On the left edge of a rover's lid we mount a sideways rangefinder, and this part joins the two. Work from the lid's underside and its left edge; station 0 lies midway between the lid's two M2 screws, which are at stations ±15.5, 8 mm in from the edge.

The sensor's board is 43 x 20, with its centre at station 7 ahead and 10.5 mm down. Its back stands 2.5 mm outside the edge on spacers. Two M2 screws come inward at stations 26 ahead and 12 behind, 18 mm down. A header, 10.2 x 2.5, points inward at station 7 ahead, 6.5 mm down.

A stick-on cable clip, 11 x 8 mm, needs a flat underside centred at station 24 ahead, 11.5 mm in.

There is 30 mm free downward within 5 mm of the edge. Under the lid there is 30 mm free inward, but further in than 5 mm only 12 mm is free below it, and further in than 19 mm other leads pass as little as 4 mm below it. The sensor weighs 8 g. We build 20 a year.

Two flat faces at a right angle are all that is needed, one under the lid and one behind the sensor. Stock PVC angle, 25 x 25 x 2, already has both. A piece is sawn off, then drilled and milled, so 20 a year need neither a bend nor a mould.

The leg hangs at the lid's edge and reaches 25 mm down, 7 mm past the sensor's screws. The flange runs 25 mm inward and gives the clip its flat seat beside the lid's screws.

Length follows from the front end. The clip reaches station 28 ahead, and the nut on the front sensor screw slightly further. At 58 mm long the angle ends at 29, so both lie fully on it.

A 14 x 5 slot passes the header with more than 1 mm all round. All screw holes are 2.4 for M2. With 8 g to carry, the 2 mm wall is ample.

CAD program (CadQuery, mm):

```python
"""Left angle. x runs aft from station 0, y down from the lid's underside, z inward from its left edge."""

import cadquery as cq

CLEAR = {1.6: 1.8, 2: 2.4, 3: 3.4, 4: 4.5}  # clearance holes
ANGLE_LEG, ANGLE_WALL = 25, 2  # stock PVC angle
SIDE_L = 58
RANGER_AHEAD, SIDE_DROP = 7, 10.5  # the sensor's centre: ahead of station 0, below the lid's underside
SIDE_TOP_SCREW, SIDE_TOP_INSET = 15.5, 8
SIDE_SCREWS = [(-19, -7.5), (19, -7.5)]
SIDE_SLOT = (14, 5)  # for the header
HEADER_UP = 4


def angle_stock(length):
    """Along x. The leg along +y carries the sensor; the leg along +z lies under the lid."""
    return (
        cq.Workplane("YZ")
        .polyline([
            (0, 0),
            (ANGLE_LEG, 0),
            (ANGLE_LEG, ANGLE_WALL),
            (ANGLE_WALL, ANGLE_WALL),
            (ANGLE_WALL, ANGLE_LEG),
            (0, ANGLE_LEG),
        ])
        .close()
        .extrude(length / 2, both=True)
    )


SIDE_FACE_SCREWS = [(x - RANGER_AHEAD, SIDE_DROP - z) for x, z in SIDE_SCREWS]
SIDE_FLANGE_SCREWS = [(s * SIDE_TOP_SCREW, SIDE_TOP_INSET) for s in (1, -1)]

header_slot = (
    cq.Workplane("XY")
    .center(-RANGER_AHEAD, SIDE_DROP - HEADER_UP)
    .slot2D(*SIDE_SLOT)
    .extrude(ANGLE_WALL)
)
face_holes = (
    cq.Workplane("XY")
    .pushPoints(SIDE_FACE_SCREWS)
    .circle(CLEAR[2] / 2)
    .extrude(ANGLE_WALL)
)
flange_holes = (
    cq.Workplane("XZ")
    .pushPoints(SIDE_FLANGE_SCREWS)
    .circle(CLEAR[2] / 2)
    .extrude(-ANGLE_WALL)
)

result = angle_stock(SIDE_L).cut(header_slot).cut(face_holes).cut(flange_holes)
```
